The top of a swivel caster's fork, turning under a fixed plate. Datum: the plate's underside and the swivel axis.
- Thrust bearing 51130: lower washer 190 mm outside, seated 26 mm down.
- Taper bearing 30208: outer ring 80 x 16 mm, its back 36 mm down, facing up. A nut on the 40 mm kingpin pulls it upward.
- Two fork cheeks below, 20 mm thick, 176 mm apart inside, 130 mm long, centred on the axis.
- Wheel tops pass 70 mm down.
- V-ring against grit: seat 212 mm, fitted width 8 mm.
- M8x1 grease nipple.
- Grease cap 80 mm, pressed 8 mm from below into the same bore as the taper ring, beneath it.
- Load: 35 kN up, 150 mm off the axis.
- Two per cart, 100 carts a year.

The load acts 150 mm out, beyond the thrust bearing's ball circle of 85 mm radius, so the head tries to tilt. The taper bearing must hold it up with 35 x 150/85 - 35 = 27 kN. The head therefore has a 10 mm shoulder with a 70 mm bore: the thrust washer lies on top of it, and the taper ring pushes from below.

Everything but the nipple's hole is round, so the head is turned from a sawn slug of S235, which also takes the cheeks' welds. Welding distorts it, so the taper ring's seat is bored afterwards, and the thrust washer's seat is faced square to it.

The cheeks' outer corners lie 126 mm from the axis, and the head is 260 mm across to cover them. It is 61 mm high, 1 mm clear of the plate and 8 mm above the wheels.

The top is stepped to 212 mm for the V-ring. The nipple's hole enters level with the top of the lower thrust washer, so that grease reaches the balls.

The part in CadQuery (millimetres):

```python
"""Fork head. Its underside lies on z = 0, so the plate's underside is at z = 62. THRUST_Z, TAPER_Z and HEAD_Z are heights above the floor."""

import cadquery as cq

HUB_FIT = 0.03
THRUST_Z = 344
TAPER_Z = 334
HEAD_D, HEAD_Z, HEAD_H, HEAD_NIPPLE = 260, 308, 61, 47
SWIVEL_SEAL, SEAL_STEP = (212, 8), 7  # V-ring: the seat that it is stretched onto, and its fitted width


def half_section(*corners):
    """The section of a round piece about Z, from corners (diameter, z)."""
    return cq.Workplane("XZ").polyline([(d / 2, z) for d, z in corners]).close()


THRUST_BALL_BEARING_OD = 190  # outside diameter of the housing washer
TAPER_ROLLER_BEARING_OD = 80  # outside diameter

cup, race = TAPER_ROLLER_BEARING_OD - HUB_FIT, THRUST_BALL_BEARING_OD + 0.3
seal, step = SWIVEL_SEAL[0], HEAD_H - SEAL_STEP
head = half_section((cup + 2, 0), (HEAD_D - 2, 0), (HEAD_D, 1), (HEAD_D, step - 1), (HEAD_D - 2, step), (seal, step), (seal, HEAD_H - 1), (seal - 2, HEAD_H),
                    (race + 2, HEAD_H), (race, HEAD_H - 1), (race, THRUST_Z - HEAD_Z), (cup - 10, THRUST_Z - HEAD_Z), (cup - 10, TAPER_Z - HEAD_Z),
                    (cup, TAPER_Z - HEAD_Z), (cup, 1)).revolve(360, (0, 0, 0), (0, 1, 0))

nipple = cq.Workplane("YZ", origin=(-HEAD_D / 2, 0, HEAD_NIPPLE))
head = head.cut(nipple.circle(8 / 2).extrude(10))  # M8x1 for the grease nipple
head = head.cut(nipple.circle(7 / 2).extrude(HEAD_D / 2))

result = head
```
